Both drive wheels of a light robot mop are fixed to one axle, so that they always turn together. Measure x from its middle.

- Bushes: sintered bronze, 3 mm bore, at |x| 34.7 to 38.7.
- Crown gear: nylon, 2.90 mm bore, hub from x = -12 to -5.4, pressed on first.
- The bushes are slid on next, from the ends, and the wheels are pressed on last.
- Wheels: acetal, centred at |x| = 44, outer faces at |x| = 48, beyond which nothing may stick out. Their bores will be made to suit.
- 7 N rests on the two wheels. 125 rpm in use, and 170 mN m for up to 2 s at stall, which one wheel may have to take alone.
- Wet floors.
- 100,000 a year.

Cut from C10C wire and cold formed, the axle is 96 mm long, flush with the wheels' outer faces. Its 2.98 mm diameter runs in the 3 mm bushes and presses into the crown gear's 2.90 mm bore. Nickel plating protects it from the wet.

Gear and bushes must pass over the ends before the wheels go on, yet the wheels need a knurl there to carry the torque. So the last 5.5 mm at each end is reduced to 2.6 mm. A knurl rolled on that afterwards still slips through a 3 mm bush. The ends are alike, so the blank can't be loaded the wrong way round.

Each wheel's 3.5 N acts 7.3 mm outside the middle of its bush and bends the axle with 3.5 × 7.3 / 2.6 = 10 MPa. One wheel taking the whole stall torque twists the thin end with 170 / 3.45 = 49 MPa. Both are far below what drawn steel bears.

The crown gear passes the same 170 mN m, and a plain seat wouldn't hold that for long. Once the nylon is damp and has relaxed to a modulus of some 450 MPa, its 0.08 mm of interference presses with about 6 MPa. With a friction of 0.2, 6 mm of bore then grips with 0.2 × 6 × π × 2.98² × 6 / 2 = 100 mN m, and the gear would slip at stall. So the axle has a knurl there too, rolled up to 3.1 mm at |x| = 6 to 11. Its 18 ridges stand 0.06 mm proud. Even without friction, the torque puts 170 / 1.52 = 112 N on 18 × 0.06 × 5 = 5.4 mm² of their flanks. That is 21 MPa, about half of the 40 MPa or so at which damp nylon yields. On both sides of the middle, it keeps the ends alike, and the bushes never reach it.

CAD program (CadQuery, mm):

```python
"""Axle, drawn upright from one end: z = 48 is its middle, where the brief has x = 0, and +z is the brief's +x."""

import cadquery as cq

SHAFT_D = 2.98  # runs in 3 mm bushes
TENON_D = 2.6  # both ends, where the wheels are fitted last: with their knurls they still pass the bushes
TYRE_WIDE = 8
HALF_TRACK = 44  # from the axle's middle to the middle of each wheel
AXLE_LONG = 2 * HALF_TRACK + TYRE_WIDE
WHEEL_GRIP = 5.5
KNURL_D = 3.1  # over the ridges that drive the crown gear; the knurls of the ends are not drawn
KNURL_X = (6, 11)  # on both sides of the middle, so that the ends stay alike
KNURL_RIDGES = 18


def shaft_line(d, long, tenon, edge=0.3):
    """Half the outline of a chamfered shaft, as (r, z), with a thinner end of that length at both ends."""
    r = TENON_D / 2
    end = [(0, 0), (r - edge, 0), (r, edge), (r, tenon - 0.1), (d / 2, tenon + 0.3)]
    return end + [(r, long - z) for r, z in end[::-1]]


def steel_shaft(*sizes):
    return cq.Workplane("XZ").polyline(shaft_line(*sizes)).close().revolve(360, (0, 0), (0, 1))


def make_axle():
    r, (near, far) = KNURL_D / 2, KNURL_X
    axle = steel_shaft(SHAFT_D, AXLE_LONG, WHEEL_GRIP)
    ridge = (
        cq.Workplane("XY")
        .polyline([(r - 0.15, -0.15), (r, 0), (r - 0.15, 0.15)])
        .close()
        .extrude(far - near)
        .val()
    )
    for z in (AXLE_LONG / 2 - far, AXLE_LONG / 2 + near):
        knurl = (
            cq.Workplane("XY", origin=(0, 0, z))
            .polarArray(0, 180 / KNURL_RIDGES, 360, KNURL_RIDGES)
            .eachpoint(lambda loc: ridge.moved(loc))
        )
        axle = axle.union(knurl)
    return axle


result = make_axle()
```
